Pressing the breaker's red button must turn the trip shaft. Please design the rod between them, 4,000 a year.

All depths run rearward from the floor of the button's well in the cover. The button's cap has a blind bore of 4.94, 5.5 deep, whose bottom lies at −14 when the button is out. The stroke is 4 mm. A guide in the cover, bore 5.3 and outside 10, runs from 0 to 8.5. A spring pushes the cap outward with about 4 N, and the rod must keep the cap from leaving the well.

The trip shaft lies across the rod, at depth 31.5 and 16.5 above the rod's axis. A steel paddle hangs from it, with its front face 6 mm before the shaft's axis. By the end of the stroke the rod must have turned it by 16°; at rest it must not touch it. A finger may press with 50 N. The place is dry and indoors, and the life is 10,000 operations.

The length decides whether the breaker trips, so it follows from the turned paddle. The rod's upper edge meets it 14 mm below the shaft. There, at 16°, the paddle's face stands (6 − 14 sin 16°)/cos 16° = 2.2 mm before the shaft's axis, at depth 29.3. Less the stroke of 4, the rod ends at 25.3 when the button is out, and is 14 + 25.3 = 39.3 long. The resting paddle hangs at 25.5, so 0.2 mm stays free.

A diameter of 5 presses into the cap's bore and slides in the guide with 0.3 mm of play. Plain, the press would have only 0.06 mm of interference, which the spread of a moulded bore can use up, and the spring would then push the cap off. So the rod's front 5 mm has a straight knurl, raised to 5.15: that is 0.21 mm over the bore's diameter, so each ridge bites 0.1 mm into its wall. With the button pressed the knurl ends at −5, still clear of the guide. A groove, 4 in diameter, begins 22.5 from the front end, just behind the guide. Its E-clip stops there and holds the cap against the spring. In the groove a push of 50 N gives 50/12.6 = 4 MPa. The turned paddle's slope also presses the rod's end down with 50 tan 16° = 14.3 N, 16.8 mm behind the groove's start, and this bending adds 14.3 × 16.8/6.28 = 38 MPa. Drawn bar yields at some 400 MPa, so the 42 together do no harm.

It is turned from bar in free-cutting steel, as every feature is round but the knurl, which is rolled on the same lathe. Small chamfers lead both ends in.

The part in CadQuery (millimetres):

```python
"""Open rod. It is drawn along z, rearward from its front end, which lies at depth -14 when the button is out.

The constants are places in the breaker, where the floor of the button's well is at y = -53.5 and y runs rearward.
"""

from math import cos, radians, sin
import cadquery as cq

CLIP = {4: (9, 0.7), 5: (11, 0.7), 7: (14, 0.9), 9: (18.5, 1.1)}  # DIN 6799, by groove: outside, thickness
BUTTON_Z = 207.5
BUTTON_STROKE = 4
BUTTON_Y = -69.5
GUIDE_END = -45
ROD_D = 5
ROD_KNURL = 5  # length of the straight knurl that holds in the cap
KNURL_D = 5.15  # over its ridges
KNURL_RIDGES = 32
KNURL_GAP = 0.4  # width between the ridges, twice the depth
TRIP_AXIS = (-22, 224)
HALF_SWING = 16
HALF_FLAT = 4
PADDLE_T = 2


def paddle_at(height, face):
    """Where a fully turned paddle's face lies, in y from its shaft (negative: before it), at a height above the shaft."""
    return -(face + height * sin(radians(HALF_SWING))) / cos(radians(HALF_SWING))


ROD_START = BUTTON_Y + 2

shaft = TRIP_AXIS
face = HALF_FLAT

tip = shaft[0] + paddle_at(BUTTON_Z + ROD_D / 2 - shaft[1], face + PADDLE_T) - BUTTON_STROKE

r = ROD_D / 2
knurl_r = KNURL_D / 2
end = tip - ROD_START
lead = 0.2
groove = 4
groove_start = GUIDE_END - ROD_START
groove_end = groove_start + CLIP[groove][1] + 0.05

rod = (
    cq.Workplane("XZ")
    .polyline([
        (0, 0),
        (r - lead, 0),
        (knurl_r, lead + knurl_r - r),
        (knurl_r, ROD_KNURL),
        (r, ROD_KNURL),
        (r, groove_start),
        (groove / 2, groove_start),
        (groove / 2, groove_end),
        (r, groove_end),
        (r, end - lead),
        (r - lead, end),
        (0, end),
    ])
    .close()
    .revolve(360, (0, 0, 0), (0, 1, 0))
)

# V-shaped gaps leave the knurl's ridges
gaps = (
    cq.Workplane("XY")
    .polarArray(knurl_r, 180 / KNURL_RIDGES, 360, KNURL_RIDGES)
    .polygon(4, KNURL_GAP)
    .extrude(ROD_KNURL)
)
rod = rod.cut(gaps)

result = rod
```
